Parts on a tray do not all lie at one height or quite level. The suction cups that lift them need a springy, airtight piece between gripper and lip.

Heights count from the gripper's face.

- A hollow G1/8 screw, 9.73 mm across, holds the piece down. Its head is 18 mm across, and its underside stops 2.2 mm above the face.
- The lip has a shoulder 36 mm across at 26 mm, and a neck below it, 32.7 mm across, with a 31.5 mm groove from 24 to 26 mm. It must snap in and be replaceable by hand.
- Take up at least 6 mm of height, with no more than 30 N.
- Inside, the pressure falls to 0.7 bar below the room's.
- 2,000 a year.

Three folds in a thin wall give the movement. Each outside groove is 2.8 mm wide at its mouth and 4.5 mm deep, so together they close by about 8 mm. With a wall of 0.9 mm throughout, the stiffness would be an estimated 3 N/mm. But the sloping flanks, which do most of the bending, are 1.06 mm thick, and stiffness grows with the cube of thickness. That makes up to 4.9 N/mm, or 29 N at the 6 mm asked for and 39 N at full stroke. It leaves hardly any margin under 30 N, so this is to be tested; if the force comes out higher, a softer grade of TPU is needed.

TPU is elastic, bears wear and can be injection moulded. The outside is formed by two halves that part along the axis. The core inside has to be stripped out: its 34.2 mm ribs pass throats of 25.2 mm, a stretch of about a third.

The floor is 2.5 mm thick. The screw's head squeezes it to 2.2 mm, which makes the seal without a separate washer. Its 10 mm hole clears the thread.

At the mouth a bead of 30.8 mm grips the lip's 31.5 mm groove, and the 32 mm bore behind it grips the neck, so the lip snaps in airtight and pulls out again.

The part in CadQuery (millimetres):

```python
"""Cup bellows."""

from math import copysign
import cadquery as cq

BELLOWS_D = 36
BELLOWS = 26
BELLOWS_FOLDS, FOLD_PITCH, FOLD_DEPTH, FOLD_WALL, BELLOWS_FLOOR = 3, 5.6, 4.5, 0.9, 2.5  # 3 to 5 N/mm, over a stroke of 8
CUP_BEAD = 0.6


def cup_bead(r):
    """The bead in the mouth of the bellows, behind which the lip's neck snaps."""
    return [(r, BELLOWS - 2.5), (r - CUP_BEAD, BELLOWS - 2), (r - CUP_BEAD, BELLOWS)]


def bellows_flanks():
    """The outside and the inside of the wall, from the floor to the mouth."""
    r, root = BELLOWS_D / 2, 1
    mouth, folds = FOLD_PITCH - 2 * FOLD_WALL - root, [BELLOWS_FLOOR + root / 2 + FOLD_PITCH * (k + 0.5) for k in range(BELLOWS_FOLDS)]
    fold = [(r, -mouth / 2), (r - FOLD_DEPTH, -root / 2), (r - FOLD_DEPTH, root / 2), (r, mouth / 2)]
    outside, inside = ([(x - wall, z + rise + copysign(wall, rise)) for z in folds for x, rise in fold] for wall in (0, FOLD_WALL))
    last = inside[-1][1]
    return [(r - 0.5, 0), (r, 0.5), *outside, (r, BELLOWS)], [(r - FOLD_WALL, BELLOWS_FLOOR), *inside, (r - FOLD_WALL, last + root), (r - 2, last + 2 * root), *cup_bead(r - 2)]


outside, inside = bellows_flanks()
wall = (
    cq.Sketch()
    .polygon([(5, 0), *outside, *inside[::-1], (5, BELLOWS_FLOOR), (5, 0)])
    .vertices(cq.selectors.BoxSelector((5.1, BELLOWS_FLOOR - 0.1, -1), (BELLOWS_D, BELLOWS - 3, 1)))
    .fillet(0.5)
    .reset()
)
bellows = cq.Workplane("XZ").placeSketch(wall).revolve(360, (0, 0, 0), (0, 1, 0))

result = bellows
```
